Design the front wall of a welded outdoor robot body, with the returns that run back to its two side compartments. Heights count from the floor's underside, widths from the centre line. A 6 mm floor closes the bottom inside, and a deck lies on top at 272. The compartments' leaning walls have their inner faces 132 mm behind the front at the bottom and 84 at the top. Tyres turn at ±171. Two wheel drives bolt on with M8 at ±106 and ±142, heights 36 and 60, and locate on 8 mm dowels at (±106, 48) and (±142, 24); a 6 mm plate backs the wall there. Bumper supports take M8 at (±68, 118), and M16 cable glands sit at (±72, 181). Mudguards need M5 fixings in the returns, 26 mm back at height 177 and 74 mm back at 152. A wheel can push up with 870 N, 104 mm outboard of its bolts.

Wall and returns are one piece, so the two front corners are bends and not welds. It is 3 mm 5052, laser-cut and bent twice to 90 degrees on a 4 mm radius, then welded and powder-coated with the body.

The wall is 320 mm wide, which leaves 11 mm to each tyre. The returns are cut to a slant, 132 mm long at the foot and 84 at the top, so that they end at the leaning walls.

A wheel's 870 N at 104 mm makes 91 N m. The dowels are 43 mm apart, so with the direct load the worse one takes 2.5 kN. Three millimetres alone would see 103 MPa; with 5 mm of the backing plate it is 39 MPa.

The M8 holes are 9 mm. The dowel holes are 8.1 mm and are drilled after welding, because they set the wheels' camber. They are plugged while the body is coated: 0.08 mm of powder a side would leave 7.94 mm, too tight for the 8 mm dowels. The glands get 16.4 mm, and four 6.4 mm holes take pressed-in closed M5 nuts.

The model, in CadQuery:

```python
"""Front shell. x is the width and y the height over the ground, with the floor's underside at 150; the outer face lies on z = 0 and the returns run toward +z. The places listed below are in the robot's axes: x to the rear, y to its right, z up from the ground; only MOUNTS and DOWELS count outward from MOTOR_Y and up from AXLE_Z."""

import math
import cadquery as cq

SHEET, PLATE, BEND_R = 3, 6, 4
CORNER_R = BEND_R + SHEET
FLOOR_Z, DECK_Z = 150, 428
CEILING_Z = DECK_Z - PLATE
END_X, WAIST_Y = 231, 160
SIDE_FOOT, SLOPE = 102, 10  # a side compartment's half length at the floor; the lean of its end walls
GUARD_WAIST = [(205, 327), (157, 302)]  # x, z of the screws that close the holes for the optional mudguards
CLINCH_HOLE = {4: 5.4, 5: 6.4, 6: 8.7}
CLEAR = {2.5: 2.9, 3: 3.4, 4: 4.5, 5: 5.5, 6: 6.6, 8: 9}
SUPPORT_Y = 68
BUMPER_Z = 268
AXLE_Z = 154
MOTOR_Y = 123
MOUNTS = [(y, z) for y in (-17, 19) for z in (32, 56)]  # four M8 at 16 kN into the foot, high enough over the floor for a torque wrench
DOWELS = [(-17, 44), (19, 20)]
DOWEL_HOLE = 8.1
GLAND_PLAY = 0.4
MOTOR_GLAND = (72, 331)  # y, z on the end walls
SIDES = (-1, 1)


def side_half(z, inside=False):
    """Half the length of a side compartment at that height."""
    return SIDE_FOOT + (z - FLOOR_Z) * math.tan(math.radians(SLOPE)) - inside * SHEET / math.cos(math.radians(SLOPE))


DRIVE_SCREWS, DRIVE_DOWELS = ([(sy * (MOTOR_Y + y), AXLE_Z + z) for sy in SIDES for y, z in spots] for spots in (MOUNTS, DOWELS))
SUPPORT_SCREWS = [(sy * SUPPORT_Y, BUMPER_Z) for sy in SIDES]
M16_GLANDS = [(sy * MOTOR_GLAND[0], MOTOR_GLAND[1]) for sy in SIDES]
WALL_HOLES = [
    (M16_GLANDS, 16 + GLAND_PLAY),
    (DRIVE_SCREWS + SUPPORT_SCREWS, CLEAR[8]),
    (DRIVE_DOWELS, DOWEL_HOLE)]

height = CEILING_Z - FLOOR_Z
low, high = (END_X - side_half(z, inside=True) for z in (FLOOR_Z, CEILING_Z))

# the space between the returns
inside = (
    cq.Workplane("XY", origin=(0, FLOOR_Z + height / 2, SHEET))
    .box(2 * (WAIST_Y - SHEET), height + 2, low, centered=(True, True, False))
    .edges("|Y and <Z")
    .fillet(BEND_R)
)

wall = (
    cq.Workplane("YZ")
    .polyline([(FLOOR_Z, 0), (CEILING_Z, 0), (CEILING_Z, high), (FLOOR_Z, low)])
    .close()
    .extrude(WAIST_Y, both=True)
    .edges("|Y")
    .fillet(CORNER_R)
    .cut(inside)
)

for spots, d in WALL_HOLES:
    wall = wall.cut(cq.Workplane("XY").pushPoints(spots).circle(d / 2).extrude(SHEET))

# mudguard screws, through both returns
guard_holes = (
    cq.Workplane("YZ")
    .pushPoints([(z, END_X - x) for x, z in GUARD_WAIST])
    .circle(CLINCH_HOLE[5] / 2)
    .extrude(WAIST_Y + SHEET, both=True)
)

result = wall.cut(guard_holes)
```
